- Closes the back of a small joint drive and keeps fingers off its circuit board. Datum: the drive's rear face, depth 0, on its axis.
- Rear face: 74 mm diameter; four M2.5 threads on a 67 mm circle, at 45° to the X axis.
- Board: 55 mm diameter, its back at 4.1 mm depth. The soldered leads arch to 12 mm.
- Two sockets face +X. The power plug, 10.2 × 5.2 mm, is centred at y = 0, depth 6.7 mm; a small data plug sits at y = 11. Both go in with the cover on.
- In some drives a flat lead, 1.8 mm thick, also enters at y = 8.5, depth 9.7 mm, and arches to 12.6 mm inside.
- Room: at the tightest joint another shell leaves 17.5 mm of depth.
- No load but handling. 500 a year.

The cover carries nothing, so it should be thin, light and quick to make. At 500 a year a cup turned from 6061-T6 bar needs no tool of its own.

It is 60 mm across with a 1.2 mm wall, which leaves 1.3 mm round the board. It stands 16 mm high, so 1.5 mm stays free under the tightest shell. Inside, the end lies at 14.8 mm, 2.8 mm beyond the soldered leads and 2.2 mm beyond the flat one. The end's outer corner is rounded to 3 mm.

A flange 2 mm thick spreads to the drive's 74 mm. It gives the four M2.5 heads a flat seat outside the cup, through 2.9 mm holes.

One milled window serves both plugs and the flat lead. It runs from y = -7.1 to 15 and from 3.1 to 10.8 mm depth, with 2.2 mm corners. The lead's far side is at 10.6 mm, which sets the window's depth.

CAD program (FreeCAD, mm):

```python
"""Arm unit cover. z = 0 is the drive's output face; its rear face, depth 0, lies at z = -50, and depth runs toward -Z."""

import math
import FreeCAD as App
import Part
from FreeCAD import Vector

CLEAR = {2: 2.4, 2.5: 2.9, 3: 3.4, 4: 4.5, 5: 5.5, 6: 6.6, 8: 9}  # ISO 273, medium
pins, plug = (-2.5, 2.5, 11), (10.2, 5.2, 10.5)  # 1 mm2; XT30 and JST GH
d, back, web, length, dome, dome_round = 74, 48.5, 1.5, 66, 60, 3
mount_circle, board_at, cover_screw = 67, 52.5, 2.5
BOARD = 1.6
COVER_WALL = 1.2


def polar(radius, angle):
    return (radius * math.cos(math.radians(angle)), radius * math.sin(math.radians(angle)))


def circle_of(diameter, count, first=None):
    """Places on a bolt circle; unless told otherwise they straddle the X axis."""
    return [polar(diameter / 2, (180 / count if first is None else first) + 360 * k / count) for k in range(count)]


port = True

rim, r = back + web, dome / 2
inner = r - COVER_WALL
floor = -length + COVER_WALL

# Both rounds of the dome share one centre
cx, cz = r - dome_round, -length + dome_round
c45 = math.sqrt(0.5)
inner_round = dome_round - COVER_WALL

wall = Part.makePolygon([
    Vector(inner, 0, cz),
    Vector(inner, 0, -rim - 0.3),
    Vector(inner + 0.3, 0, -rim),
    Vector(d / 2, 0, -rim),
    Vector(d / 2, 0, -rim - 2 + 0.5),
    Vector(d / 2 - 0.5, 0, -rim - 2),
    Vector(r, 0, -rim - 2),
    Vector(r, 0, cz),
])
outer_arc = Part.Arc(
    Vector(r, 0, cz),
    Vector(cx + dome_round * c45, 0, cz - dome_round * c45),
    Vector(cx, 0, -length),
).toShape()
end = Part.makePolygon([
    Vector(cx, 0, -length),
    Vector(0, 0, -length),
    Vector(0, 0, floor),
    Vector(cx, 0, floor),
])
inner_arc = Part.Arc(
    Vector(cx, 0, floor),
    Vector(cx + inner_round * c45, 0, cz - inner_round * c45),
    Vector(inner, 0, cz),
).toShape()

profile = Part.Face(Part.Wire([wall, outer_arc, end, inner_arc]))
part = profile.revolve(Vector(0, 0, 0), Vector(0, 0, 1), 360)

cover_holes = [
    Part.makeCylinder(CLEAR[cover_screw] / 2, 4, Vector(x, y, -rim - 3))
    for x, y in circle_of(mount_circle, 4)
]
part = part.cut(cover_holes)

if port:
    # The window in which the driver's two sockets stand; their plugs go in from outside.
    wide, high, _ = plug
    port_at = board_at + BOARD + high / 2
    y0, y1 = -wide / 2 - 2, pins[2] + 4
    z0, z1 = -port_at - high / 2 - 1.5, -port_at + high / 2 + 1
    window = Part.makeBox(r + 1, y1 - y0, z1 - z0, Vector(0, y0, z0))
    corners = [e for e in window.Edges if e.BoundBox.XLength > r]
    window = window.makeFillet(2.2, corners)
    part = part.cut(window)

result = part
Part.show(result)
```
